- Job: close the front of a small tracked robot's frame, keep its two side walls square, and hold two lamps.
- It leans back 25°. Datum: its centre, 72.5 above the floor; x across, y up its own slope, mm.
- Side walls: inner faces at x ±66, outer faces at ±68, front edges notched from y −8.15 to 11.65.
- The deck's underside meets the front face at y 17.65.
- A micro servo hangs behind the top edge. Its case, front screw and nut need a gap 13 wide from the deck down to y 13.
- Lamps: made for 10 mm holes, 80 apart. Small accessories use M3 screws at 10 pitch.
- It may reach down to y −28.
- Load: turning pushes the tracks sideways with up to 25 N in all.
- Dry rooms; 300 needed yearly.

Keeping two walls square is a shear job, so the plate works as a flat truss: windows with rounded corners leave slanting struts between top and bottom edges. A full sheet would be stiffer, but 25 N doesn't need it.

It is 1.5 mm stainless 304, laser-cut and tumbled. A tab on each side, 19.5 mm long, passes through the wall to its outer face and is welded there. The shoulders above and below the tab stop against the inner faces, which sets the frame's width.

The servo's gap is a vee 13.2 mm wide, open at the top. It narrows to a rounded point at about y 5.2, so the material below it still joins the two halves. The lamps sit in rings of 16 mm with a 10 mm bore, at x ±40 and y −11, part of the lower edge. Three 3.4 mm holes at 10 mm pitch lie across the centre.

The model, in FreeCAD:

```python
"""Truss plate."""

import math
import FreeCAD as App
import Part
from FreeCAD import Vector

FRAME_W = 136
SHEET = 1.5  # thickness of this plate and of the deck
SIDE_T = 2  # thickness of the side walls
DECK_TOP = 90
M3_CLEAR = 3.4
HOLE = M3_CLEAR
FRAME_OUT = FRAME_W / 2
FRAME_IN = FRAME_OUT - SIDE_T
DECK_UNDER = DECK_TOP - SHEET
LEAN = 25
TRUSS_Z = 72.5
TRUSS_CORNER, TRUSS_WAIST, TRUSS_POINT = -17, -15, -19.5
TRUSS_TOP = (DECK_UNDER - TRUSS_Z) / math.cos(math.radians(LEAN))  # the deck's front lies on it
TRUSS_TAB = (-8, 11.5)
RING_X, RING_Y, RING_D, RING_BORE = 40, -11, 16, 10
TRUSS_HOLES = ((0, 0), (10, 0), (0, -15.5), (48.5, -11.5), (RING_X, 12.7))  # mirrored
TRUSS_LOW_WINDOW = ((2, -2.2, 2), (32.3, -8.6, 1), (32.3, -12.3, 1), (5, -15.3, 0.5), (2, -8.5, 3))  # x, y, corner radius
TRUSS_SIDE_WINDOW = ((10.5, 0, 1.3), (RING_X, -6, 0), (48, -8.5, 0), (59.5, -9.7, 3.5), (59.5, 10, 3))
TRUSS_TOP_WINDOW = ((1.5, 2.7, 2), (34.5, 9.3, 1), (34.5, 12, 1), (9.7, 12, 2))
TRUSS_VEE = ((0, 4.7, 1), (6.6, 12, 2), (6.6, TRUSS_TOP, 0))  # open at the top, for the micro servo's case, front screw and nut


def mirrored(points):
    """The points, and those off the middle once more on the other side."""
    return [*points, *((-p[0], *p[1:]) for p in reversed(points) if p[0])]


def rounded(corners):
    """A polygon from (x, y, corner radius)."""
    points = [Vector(x, y, 0) for x, y, _ in corners]
    bends = []  # start, middle and end of each corner
    for i, (x, y, radius) in enumerate(corners):
        corner = points[i]
        if not radius:
            bends.append((corner, corner, corner))
            continue
        back = (points[i - 1] - corner).normalize()
        ahead = (points[(i + 1) % len(points)] - corner).normalize()
        half = back.getAngle(ahead) / 2
        start = corner + back * (radius / math.tan(half))
        middle = corner + (back + ahead).normalize() * (radius / math.sin(half) - radius)
        end = corner + ahead * (radius / math.tan(half))
        bends.append((start, middle, end))
    edges = []
    for i, (start, middle, end) in enumerate(bends):
        edges.append(Part.LineSegment(bends[i - 1][2], start).toShape())
        if corners[i][2]:
            edges.append(Part.Arc(start, middle, end).toShape())
    return Part.Face(Part.Wire(edges))


def discs(points, diameter):
    """A cylinder through the sheet at each point."""
    return [Part.makeCylinder(diameter / 2, SHEET, Vector(x, y, 0)) for x, y in points]


low, high = TRUSS_TAB
up = Vector(0, 0, SHEET)
outline = [Vector(x, y, 0) for x, y in mirrored(
    [(0, TRUSS_POINT), (RING_X, TRUSS_WAIST + 0.5), (FRAME_IN, TRUSS_CORNER), (FRAME_IN, low), (FRAME_OUT, low),
     (FRAME_OUT, high), (FRAME_IN, high), (FRAME_IN, TRUSS_TOP)])]
truss = Part.Face(Part.makePolygon(outline + outline[:1])).extrude(up)

for window in (TRUSS_LOW_WINDOW, TRUSS_SIDE_WINDOW, TRUSS_TOP_WINDOW):
    for side in (1, -1):
        truss = truss.cut(rounded([(side * x, y, r) for x, y, r in window]).extrude(up))
truss = truss.cut(rounded(mirrored(TRUSS_VEE)).extrude(up))

rings = mirrored([(RING_X, RING_Y)])
truss = truss.multiFuse(discs(rings, RING_D)).removeSplitter()
for hole in discs(rings, RING_BORE) + discs(mirrored(TRUSS_HOLES), HOLE):
    truss = truss.cut(hole)

result = truss.removeSplitter()
Part.show(result)
```
